Between a roll actuator and a gripper, this part turns inside a robot's wrist, in a housing bored 80 mm. Along the roll axis from the wrist's pitch axis, the actuator's output face is at -14 mm (six M6 threads at 17.5 mm radius, three 6 mm dowels at 19.5), a slip ring of 50.05 mm bore sits at 12 to 40, a ball bearing of 65 mm bore at 134 to 144 and a lip seal up to 150, and the gripper's 106 mm flange seats at 165 with four M6 screws at (±20, ±42). The gripper's 42 mm motor reaches back to 85, and its two 3 mm cables come from the slip ring's front; 30 kg hangs at 610 mm, the actuator peaks at 229 N m, and 50 are needed a year.

Everything lies on one axis, so this is a turned part. 7075 suits the press-like loads at the dowels.

The rear stem is 50 mm thick and takes the slip ring. From 58 mm on, the neck is 65 mm for bearing and seal, with a 50 mm bore that clears the motor by 4 mm all round. The load bends it with 294 N × 471 mm = 139 N m at the bearing, which is only about 8 MPa.

Six long M6 screws pass through the stem from its floor at 66 mm, so they are reached from the front before the gripper goes on. Three dowels carry the torque: 229 / (3 × 0.0195) = 3.9 kN each, or about 82 MPa in their 8 mm deep holes.

The flange is 106 mm across and 14 mm thick, tapped through. A 9 mm side hole at 53 mm leads the cables from the slip ring into the hollow centre.

CAD program (OpenSCAD, mm):

```openscad
// Claw neck.

$fn = 180;
eps = 0.01;

SEAT = 0.02;  // a bearing's shaft is so much larger (m6), and its housing so much smaller (N7)
PIN_FIT = 0.02;  // a dowel's hole is reamed so much smaller on one side of a joint, and larger on the other
CLEAR_M6 = 6.6;  // ISO 273 medium
THROUGH_SCREW_R = 17.5;  // 6 x M6 through the stem into the actuator's output
SMALL_DOWELS = [6, 16, 19.5, 3];  // diameter, length, radius of their circle, count
ROLL_BEARING_BORE = 65;
CLAW_BOX_FRONT = 150;
NECK_END = 165;
NECK_FLANGE = 106;
FLANGE_SCREWS = [6, 20, 42];  // thread, x, y

CLAW_ROLL_AT = -14;
NECK_WAY = 53;
NECK_FLOOR = CLAW_ROLL_AT + 80;

function circle_of(r, count, start = 0) =
    [for (k = [0 : count - 1]) let (a = start + k * 360 / count) r * [cos(a), sin(a)]];

function corners(x, y) = [for (i = [-1, 1], j = [-1, 1]) [i * x, j * y]];

NECK_SPOTS = circle_of(THROUGH_SCREW_R, 6);
NECK_DOWELS = circle_of(SMALL_DOWELS[2], SMALL_DOWELS[3], 90);

// Half section of a turned piece: [radius, z], with a third number for a chamfer at that corner.
module profile(points) {
    n = len(points);
    polygon([
        for (i = [0 : n - 1])
            let (p = points[i], here = [p[0], p[1]])
            each len(p) < 3 ? [here] : [
                for (q = [points[(i + n - 1) % n], points[(i + 1) % n]])
                    let (way = [q[0], q[1]] - here)
                    here + way / norm(way) * p[2]
            ]
    ]);
}

// Upright holes from z = low to z = high.
module bore(points, d, low, high) {
    for (p = points)
        translate([p[0], p[1], low])
            cylinder(d = d, h = high - low);
}

module claw_neck() {
    r = (ROLL_BEARING_BORE + SEAT) / 2;
    flange_back = CLAW_BOX_FRONT + 1;
    difference() {
        rotate_extrude()
            profile([
                [10, CLAW_ROLL_AT],
                [25, CLAW_ROLL_AT, 1],
                [25, NECK_FLOOR - 8],
                [r, NECK_FLOOR - 8, 1],
                [r, flange_back],
                [NECK_FLANGE / 2, flange_back, 0.5],
                [NECK_FLANGE / 2, NECK_END, 0.5],
                [25, NECK_END, 0.5],
                [25, NECK_FLOOR],
                [10, NECK_FLOOR]
            ]);
        bore(NECK_SPOTS, CLEAR_M6, CLAW_ROLL_AT - eps, NECK_FLOOR + eps);
        bore(NECK_DOWELS, SMALL_DOWELS[0] - PIN_FIT, CLAW_ROLL_AT - eps, CLAW_ROLL_AT + SMALL_DOWELS[1] / 2);
        bore(corners(FLANGE_SCREWS[1], FLANGE_SCREWS[2]), FLANGE_SCREWS[0], flange_back - eps, NECK_END + eps);
        translate([0, 0, NECK_WAY])
            rotate([-90, 0, 0])
                cylinder(d = 9, h = 25 + eps);
    }
}

claw_neck();
```
